Two gears of one kind shall carry the drive along a slim arm, from a motor's pinion to a sweeping brush 40 mm away.

Datum: the pinion's axis and the floor of the gear room.
- Pinion and brush spindle: 14 teeth each, module 0.8, 20°, no profile shift. The spindle's teeth are only 2.9 mm wide.
- Two fixed posts of PC-ABS at 12.8 and 27.2 mm, tapering from 4.64 to 4.55 mm.
- The room is 4.6 mm high. Its wall comes within 8.5 mm of the outer post's axis.

The pinion turns at 200 rpm and gives at most 0.12 N·m. Fine dust may get in. The gears must drop on from above, in either place. 400,000 a year.

The pinion's pitch radius is 0.8 × 14 / 2 = 5.6 mm. That leaves 12.8 − 5.6 = 7.2 mm for the idler, which is 18 teeth. Two such gears also mesh with each other at the 14.4 mm between the posts, so one moulding serves both places.

The peak tooth force is 0.12 / 0.0056 = 21 N. On the spindle's 2.9 mm of face that bends the teeth with about 30 MPa, which acetal bears. Both meshes push the idler the same way, so its post sees 43 N, or 2.2 MPa over the bore. Acetal slides well there, so no bush is needed.

The gear is a plain ring: 16 mm over the teeth, about 0.5 mm clear of the wall, and 4.1 mm wide, which leaves 0.5 mm of end play. The 4.75 mm bore has 0.1 to 0.2 mm of play on the tapered post. With no hub or web it can go in either way up.

CAD program (FreeCAD, mm):

```python
"""Side idler, about its own axis; the floor of the gear room lies at z = 38.7."""

import FreeCAD as App
import Part
from FreeCAD import Vector
from math import acos, cos, degrees, pi, radians, sin, tan

BACKLASH = 0.06  # taken off each tooth
SIDE_MODULE = 0.8
IDLER_TEETH = 18
SIDE_ARM_Z = 37


def polar(r, angle):
    return Vector(r * cos(radians(angle)), r * sin(radians(angle)), 0)


def chained(runs):
    """A face from runs of one point (a corner) or three (an arc), joined by lines."""
    edges = []
    for run, after in zip(runs, runs[1:] + runs[:1]):
        if len(run) == 3:
            edges.append(Part.Arc(*run).toShape())
        if (run[-1] - after[0]).Length > 1e-6:
            edges.append(Part.LineSegment(run[-1], after[0]).toShape())
    return Part.Face(Part.Wire(edges))


def teeth(module, count, shift=0, phase=0):
    """Involute teeth, 20 degrees; at phase 0 a tooth lies on x, at 0.5 a gap."""
    pitch = module * count / 2
    base, tip, root = pitch * cos(radians(20)), pitch + module * (1 + shift), pitch - module * (1.25 - shift)
    involute = lambda r: tan(acos(base / r)) - acos(base / r)
    half = lambda r: degrees((module * (pi / 2 + 2 * shift * tan(radians(20))) - BACKLASH) / (2 * pitch) + involute(pitch) - involute(r))
    start, runs = max(base, root) if base > root + 0.08 else max(base + 0.001, root), []
    flank = (start, (start + tip) / 2, tip)
    for k in range(count):
        a = (k + phase) * 360 / count
        foot = lambda side: [[polar(root, a + side * half(start))]] if start > root + 0.08 else []
        runs += [*foot(-1), [polar(r, a - half(r)) for r in flank], [polar(r, a + half(r)) for r in flank[::-1]], *foot(1)]
    return chained(runs)


SHIFT = 0.3  # default profile shift; this gear has none


def pinion(module, count, start, end, bore, shift=SHIFT):
    gear = teeth(module, count, shift).extrude(Vector(0, 0, end - start))
    gear.translate(Vector(0, 0, start))
    return gear.cut(Part.makeCylinder(bore / 2, end - start + 2, Vector(0, 0, start - 1)))


SIDE_GEARS = (SIDE_ARM_Z + 1.9, SIDE_ARM_Z + 6)


def make_side_idler():
    return pinion(SIDE_MODULE, IDLER_TEETH, *SIDE_GEARS, 4.75, 0)


result = make_side_idler()
Part.show(result)
```
